Joins one landing leg of a 70 kg spraying drone to the underside of its frame.

Datum: the centre of the flat frame face; distances run downward from it.

- Frame: two M5 threads, at least 8.9 mm deep, 19 mm either side of the centre, across the aircraft.
- Leg: an aluminium tube, 22 mm outside with a 1.5 mm wall, powder coated, square to the face. Its end stands 6 mm below the face.
- The leg has a 5.2 mm cross hole, fore and aft, 28 mm below the face.
- Landing load: 800 N up the leg. The foot stands 61 mm further out and 45 mm off lengthwise, which adds about 49 N m across the aircraft and 36 N m along it.
- The leg must come off for repair.
- Spray, mud and washing; 2,000 a year.

The bending moment matters more than the push, so the tube needs a deep seat. I mill the socket from 6061-T6: at 2,000 a year a simple block costs little machine time and needs no casting tool.

The bore is 40 mm deep and 22.225 mm across, which leaves 0.2 mm for the leg's powder coat. A 0.6 mm chamfer leads the tube in. Round it stands a 28 mm barrel with 2.9 mm of wall. The tube ends on the 6 mm floor, so the 800 N passes straight into the frame and not through the cross bolt. A 5.2 mm cross hole keeps the leg in and lets it be removed.

The flange is 52 x 32 mm. Its screws lie in the plane of the larger moment: prying about the flange's edge, 45 mm from the far screw, 49 N m pulls that screw with 1.1 kN. The 36 N m, over 2 x 16 mm, adds 1.1 kN.

The part in FreeCAD (millimetres):

```python
"""Leg socket, drawn upside down: z = 0 is the frame face, and z runs down the leg."""

import FreeCAD as App
import Part
from FreeCAD import Vector

FORK_H = 80
LEG_BOLT_Z = -68
SOCKET_PITCH, SOCKET_D, SOCKET_H, SOCKET_FLANGE = 38, 28, 46, 6
Y = Vector(0, 1, 0)
Z = Vector(0, 0, 1)
CLEAR = {3: 3.4, 4: 4.5, 5: 5.5, 6: 6.6}


def hole(at, along, d, depth):
    """A drilled hole, depth to its full diameter."""
    return Part.makeCylinder(d / 2, depth, Vector(*at), along)


SOCKET_BOLT_Z = -LEG_BOLT_Z - FORK_H / 2
SOCKET_BORE = 22.225
SOCKET_HOLES = [
    hole((0, 0, SOCKET_H), -Z, SOCKET_BORE, SOCKET_H - SOCKET_FLANGE),
    *(hole((x * SOCKET_PITCH / 2, 0, SOCKET_FLANGE), -Z, CLEAR[5], SOCKET_FLANGE + 1) for x in (-1, 1)),
]
SOCKET_CROSS_HOLES = [hole((0, -SOCKET_D / 2 - 1, SOCKET_BOLT_Z), Y, 5.2, SOCKET_D + 2)]
LEAD_IN = 0.6


def lead_in(d, at, out):
    """The chamfer at the mouth of a bore."""
    return Part.makeCone(d / 2 + LEAD_IN, d / 2 - 1, 1 + LEAD_IN, Vector(*at), -out)


flange = Part.makeBox(52, 32, SOCKET_FLANGE, Vector(-26, -16, 0))
flange = flange.makeFillet(9, [e for e in flange.Edges if e.BoundBox.ZLength > SOCKET_FLANGE / 2])

socket = flange.fuse(Part.makeCylinder(SOCKET_D / 2, SOCKET_H)).removeSplitter()
for cutter in SOCKET_HOLES + SOCKET_CROSS_HOLES:
    socket = socket.cut(cutter)
socket = socket.cut(lead_in(SOCKET_BORE, (0, 0, SOCKET_H), Z))

result = socket.removeSplitter()
Part.show(result)
```
